A reusable closure for laboratory bottles needs its body: the piece that screws onto a GL32 glass neck and presses a soft sealing disc on the rim.

- Neck, measured down from its rim: thread starts at 2 mm, two or three turns, 30° flanks, shoulder at 20 mm. The skirt must not land first.
- Mating thread: right-hand, one start, 4 mm pitch, major diameter 32.15 to 32.55 mm, minor 29.45 to 29.85 mm.
- Disc: 30.2 mm across, 3.3 mm thick, squeezed 0.7 mm by the rim. It needs room to bulge, must stay in when the body is off, and must be replaceable.
- Axial load: 325 N at the normal 1.2 N m, up to 1,150 N when overtightened.
- Concentrated acids, alkalis and solvents; −50 to 200 °C; steam at 121 °C.
- Turned by hand in wet gloves.
- Room: 50 mm across, 32 mm high.
- 3,000 a year.

Acids, solvents and 200 °C together point to PTFE. It cannot be injection moulded, so the body is turned from rod.

The height follows from the neck. A cavity 22 mm deep puts the disc's face 18.7 mm above the mouth, so after the squeeze the skirt clears the shoulder by 0.6 mm. A 6 mm roof resists doming.

The thread is 32.3 mm over 29.6 mm and 16 mm long, so three neck turns can bear. A 45° lead-in opens to 33.6 mm. Above the thread, a relief 32.6 mm across lets the tool run out and the disc bulge. Its upper flank leads into a seat 30 mm across and 1.5 mm deep, which grips the disc by 0.2 mm; the thread crests catch it if it slips.

At 41 mm outside, 3.95 mm of wall stands between the thread root and the bottom of the knurl to keep the skirt from spreading. For gloves, 86 knurled vees, 0.4 mm deep, run out into the rounded edges.

The part in build123d (millimetres):

```python
"""Cap, mouth at z = 0 and closed end up. The neck's rim comes to z = 19.4 once it has squeezed the liner (the sealing disc)."""

from math import cos, pi, radians, tan
from build123d import *

CAP_D = 41
CAP_H = 28
TOP_R = 2
FOOT_R = 1
KNURL_PITCH = 1.5
KNURL_DEPTH = 0.4
THREAD_D = 32.3
CORE_D = 29.6
PITCH = 4
FLANK = 15  # degrees a side
CREST_R = 1  # cut as facets within 0.07 of this arc
ROOF = 6  # the liner seals before the skirt meets the bottle's shoulder
SEAT_D = 30  # centres and grips the liner
SEAT_L = 1.5
RELIEF_D = 32.6  # thread run-out, and room for the liner to bulge
RELIEF_W = 4.5  # over both 45 degree flanks; the upper one leads the liner in
RELIEF_R = 0.8  # rounded to rinse clean
MOUTH_D = 33.6  # lead-in at 45 degrees
RIBS = round(pi * CAP_D / KNURL_PITCH)
VEE_H = KNURL_DEPTH + 0.1
DEPTH = CAP_H - ROOF
SEAT_Z = DEPTH - SEAT_L
THREAD_L = SEAT_Z - RELIEF_W
RELIEF_FROM = THREAD_L + (RELIEF_D - CORE_D) / 2
RELIEF_TO = SEAT_Z - (RELIEF_D - SEAT_D) / 2
LEAD_IN = (MOUTH_D - CORE_D) / 2


def tooth_width(height, flank=FLANK):
    """Width between two flanks that touch the round crest, at a height behind the crest."""
    return 2 * (CREST_R / cos(radians(flank)) + (height - CREST_R) * tan(radians(flank)))


def thread_turn():
    """One turn of the GL32 tooth, its foot sunk into the wall."""
    foot = tooth_width(LEAD_IN) / 2
    with BuildPart() as turn:
        with BuildSketch(Plane.XZ):
            with BuildLine():
                crest = CenterArc((CORE_D / 2 + CREST_R, 0), CREST_R, 90 + FLANK, 180 - 2 * FLANK)
                Polyline(crest @ 1, (MOUTH_D / 2, -foot), (MOUTH_D / 2, foot), crest @ 0)
            make_face()
        sweep(path=Helix(PITCH, PITCH, CORE_D / 2), is_frenet=True)
    return turn.part


tooth = thread_turn()
with BuildPart() as cap:
    # Body, both edges rounded
    with BuildSketch():
        Circle(CAP_D / 2)
    extrude(amount=CAP_H)
    fillet(cap.edges().sort_by(Axis.Z)[-1], TOP_R)
    fillet(cap.edges().sort_by(Axis.Z)[0], FOOT_R)

    # Bore and GL32 thread
    with BuildSketch():
        Circle(THREAD_D / 2)
    extrude(amount=RELIEF_TO, mode=Mode.SUBTRACT)
    for z in range(-PITCH, int(RELIEF_TO), PITCH):
        with Locations((0, 0, z)):
            add(tooth)

    # Thread relief and liner seat
    with BuildSketch(Plane.XZ) as relief:
        Polygon((0, THREAD_L - CORE_D / 2), (RELIEF_D / 2, RELIEF_FROM), (RELIEF_D / 2, RELIEF_TO),
                (SEAT_D / 2, SEAT_Z), (SEAT_D / 2, DEPTH), (0, DEPTH), align=None)
        fillet(relief.vertices().group_by(Axis.X)[-1], RELIEF_R)
    revolve(axis=Axis.Z, mode=Mode.SUBTRACT)

    # Lead-in at the mouth
    with BuildSketch(Plane.XZ):
        Polygon((0, -2 * PITCH), (MOUTH_D / 2 + 2 * PITCH, -2 * PITCH), (0, MOUTH_D / 2), align=None)
    revolve(axis=Axis.Z, mode=Mode.SUBTRACT)

    # Knurl
    with BuildSketch():
        with PolarLocations(CAP_D / 2 - KNURL_DEPTH, RIBS, start_angle=180 / RIBS):
            Polygon((0, 0), (VEE_H, -VEE_H), (VEE_H, VEE_H), align=None)
    extrude(amount=CAP_H, mode=Mode.SUBTRACT)

result = cap.part
```
